- A skin over a robot's shoulder motor, which would otherwise show through a slot in the moving arm cover. 100 a year.
- Datum: the motor's fore-and-aft axis. Angles start at the outward direction and go up over the top.
- The motor module is 78 mm in diameter and 56 mm long. Round plates of the same diameter stand at its ends, 6 mm thick in front and 5 mm behind.
- The plates' round edges end at about 134°, where they blend into arms toward the body.
- The arm cover swings round the same axis, with its inside 42 mm from it; over the rear plate it rounds in, to about 41.6 mm at 1 mm before the plate's rear face. With the arm down, its slot is open from the height of the axis upward.
- The module has no free threads here. Nothing loads the part except a touch of the hand.

Between the module at 39 mm and the arm cover at 42 mm there are only 3 mm. I make the hood 2 mm thick with an inside radius of 39.1 mm. It leaves 0.1 mm for glue and 0.9 mm to the moving cover. Over the rear plate, where the cover rounds in, the gap shrinks to about 0.5 mm at the start of the hood's chamfer. Raised screw heads wouldn't fit in that space, and the module has no threads for countersunk ones, so gluing it is.

Its length is 6 + 56 + 5 = 67 mm, so it covers both plates' edges and the seams between them and the module. It runs from -20° to 135°. The lower end is tucked about 14 mm below the start of the slot, and the upper end stops where the plates cease to be round.

The long outer edges at both ends have a 1 mm chamfer, in case the cover brushes them. Sintered PA12 holds this thin curve without a tool, and it is painted like the arm.

The model, in FreeCAD:

```python
"""Shoulder hood. Lies on the motor module and the edges of the plates at its ends.

Z is the motor's axis and points forward from the module's front face. On the left shoulder X points outward and Y up; the right one takes the same part, turned about Z.
"""

import FreeCAD as App
import Part
from FreeCAD import Vector

PROUD = 1.5  # the output bearing stands this far out of its housing, and centres the mount plate
MOTOR_WALL = 6
REAR_FLANGE = 2.5
CAP_FLANGE = 2

# Depths run from the face under the mount plate back to the cap.
d = 78
plate = 6
bearing_width = 10
reducer_length = 15.5
motor_stack, motor_overhang = 10, 4.5

seat = bearing_width - PROUD
ring_back = seat + reducer_length
wall = ring_back + MOTOR_WALL
stack_front = wall + 0.5 + motor_overhang
stack_back = stack_front + motor_stack
mouth = stack_back + motor_overhang + 2
back = mouth + REAR_FLANGE + CAP_FLANGE  # the rear mounting face

SHOULDER_BACK_T = 5
HOOD_T, HOOD_SWEEP = 2, (-20, 135)  # thickness, and the angles where it starts and ends; the arm cover swings over it
CHAMFER = 1

start, end = HOOD_SWEEP
r = d / 2 + 0.1
front_z = plate
back_z = -back - SHOULDER_BACK_T

profile = Part.Face(Part.makePolygon([
    Vector(r, 0, front_z),
    Vector(r + HOOD_T - CHAMFER, 0, front_z),
    Vector(r + HOOD_T, 0, front_z - CHAMFER),
    Vector(r + HOOD_T, 0, back_z + CHAMFER),
    Vector(r + HOOD_T - CHAMFER, 0, back_z),
    Vector(r, 0, back_z),
    Vector(r, 0, front_z),
]))
hood = profile.revolve(Vector(0, 0, 0), Vector(0, 0, 1), end - start)
hood.rotate(Vector(0, 0, 0), Vector(0, 0, 1), start)

result = hood
Part.show(result)
```
